- Carries two wheels at the tail of a sliding beam, one on each side. The shaft stands still; the wheels turn.
- Datum: middle of the shaft.
- Two 10 mm plates hold it, with outer faces at ±67 mm. Their bores are 17 mm, or 17.2 mm slots where the shaft is adjustable. A tube keeps the plates apart.
- Outside each plate: a 5 mm spacer, then a 6203 bearing (bore 17, width 12) from 72 to 84 mm.
- A 2 mm cap covers each bearing's inner ring. A countersunk M6 × 16 screw through it must clamp the whole row; its head is 3.7 mm tall.
- Load: 3.3 kN on each wheel, at ±78 mm.
- 24 a year.

Both wheels overhang their plates, so the shaft bends. From the bearing's centre to the plate's middle is 16 mm: 3.3 kN × 16 mm = 53 N m, or 110 N/mm² in a 17 mm shaft. Mild steel would leave a factor of only two, so it is 42CrMo4.

Plates and bearings all take a 17 mm shaft, which allows one plain diameter of 16.98 mm. Bar is faced and tapped at both ends, then ground centreless; there are no shoulders to turn.

The row measures 168 mm over the bearings, but the shaft is 167.4 mm long. Each end therefore lies 0.3 mm below its bearing, and the cap presses on the ring instead of on the shaft.

The screw's head is taller than the cap. A cone 2 mm deep in each end of the shaft gives it room. The M6 threads are 16 mm deep.

The model, in CadQuery:

```python
"""Wheel shaft."""

import math
import cadquery as cq

PITCH = {3: 0.5, 4: 0.7, 5: 0.8, 6: 1, 8: 1.25, 10: 1.5, 12: 1.75, 16: 2, 20: 2.5, 24: 3}
BEARINGS = {"6003": (17, 35, 10), "6005": (25, 47, 12), "6203": (17, 40, 12), "6804": (20, 32, 7), "6903": (17, 30, 7), "7001": (12, 28, 8), "7904": (20, 37, 9)}
DRAW = 0.3  # by which an axle is shorter than what its end screw clamps
AXLE = 17
TAIL_BEARING_X = 72


def threads(body, end, d, depth):
    """A tapped hole in an end face, and the core hole that runs on under the thread."""
    core = round(d - PITCH[d] + 0.01, 1)
    return body.faces(end).workplane().cboreHole(core, d, depth, depth + math.ceil(2.5 * PITCH[d]))


half = TAIL_BEARING_X + BEARINGS["6203"][2] - DRAW

shaft = (
    cq.Workplane("XY")
    .circle((AXLE - 0.02) / 2)
    .extrude(half, both=True)
    .faces("<Z or >Z")
    .edges()
    .chamfer(0.5)
)
for end in (">Z", "<Z"):
    shaft = threads(shaft, end, 6, 16)
shaft = shaft.faces("<Z or >Z").edges(cq.selectors.RadiusNthSelector(0)).chamfer(2)

result = shaft
```
